The control wires of a circuit breaker end in a row of terminals on the roof of its mechanism box. The row needs a carrier.

- Fifty terminal blocks, each 6.5 mm wide, with a 9 mm end clamp on either side. All snap onto a G profile, 32 mm wide, to EN 60715.
- Once snapped on, the blocks' undersides are 5 mm above the roof.
- The roof is flat sheet with two tapped M4 holes, 304 mm apart, on the row's centre line. The screws' heads are 8 mm across and 3.1 mm high.
- Free room on the roof: 90 mm beyond the left hole, 60 mm beyond the right one, and 21 mm behind the line of holes, where wires come up.
- The cabinet is dry, and the blocks insulate the wires themselves.
- 2,000 breakers a year, one row on each.

Since the blocks fit a standard profile, I buy that profile as an aluminium extrusion, saw it to length and drill it. This needs no tool of our own, and the sawn ends need no coating.

The row takes 50 x 6.5 + 2 x 9 = 343 mm. I cut the rail to 352 mm: the 9 mm left over allows each block to be 0.18 mm wider than nominal before the last clamp runs off the end.

Two 4.5 mm holes lie on the centre line, 24 mm from each end, over the tapped holes in the roof. The rail's floor is 1.5 mm thick, so a screw head ends 1.5 + 3.1 = 4.6 mm above the roof. That is under the blocks, and no terminal has to be left out for a screw. The floor lies flat on the roof, which bears the push of a screwdriver.

CAD program (FreeCAD, mm):

```python
"""Terminal rail."""

import FreeCAD as App
import Part
from FreeCAD import Vector

STRIP_X = -224
STRIP_L = 352
STRIP_W = 32
STRIP_SCREW_XS = (-200, 104)
CLEARANCE = {3: 3.4, 4: 4.5, 5: 5.5, 6: 6.6, 8: 9, 10: 11, 12: 13.5}  # holes for screws, ISO 273 medium

RAIL_SECTION = [(0, 0), (32, 0), (32, 9), (27, 9), (27, 7.5), (30.5, 7.5), (30.5, 1.5), (1.5, 1.5), (1.5, 13.5), (5, 13.5), (5, 15), (0, 15)]  # G 32 to EN 60715

section = Part.makePolygon([Vector(x, y, 0) for x, y in RAIL_SECTION + RAIL_SECTION[:1]])
rail = Part.Face(section).extrude(Vector(0, 0, STRIP_L))

holes = [
    Part.makeCylinder(CLEARANCE[4] / 2, 20, Vector(STRIP_W / 2, -1, x - STRIP_X), Vector(0, 1, 0))
    for x in STRIP_SCREW_XS
]

result = rail.cut(holes)
Part.show(result)
```
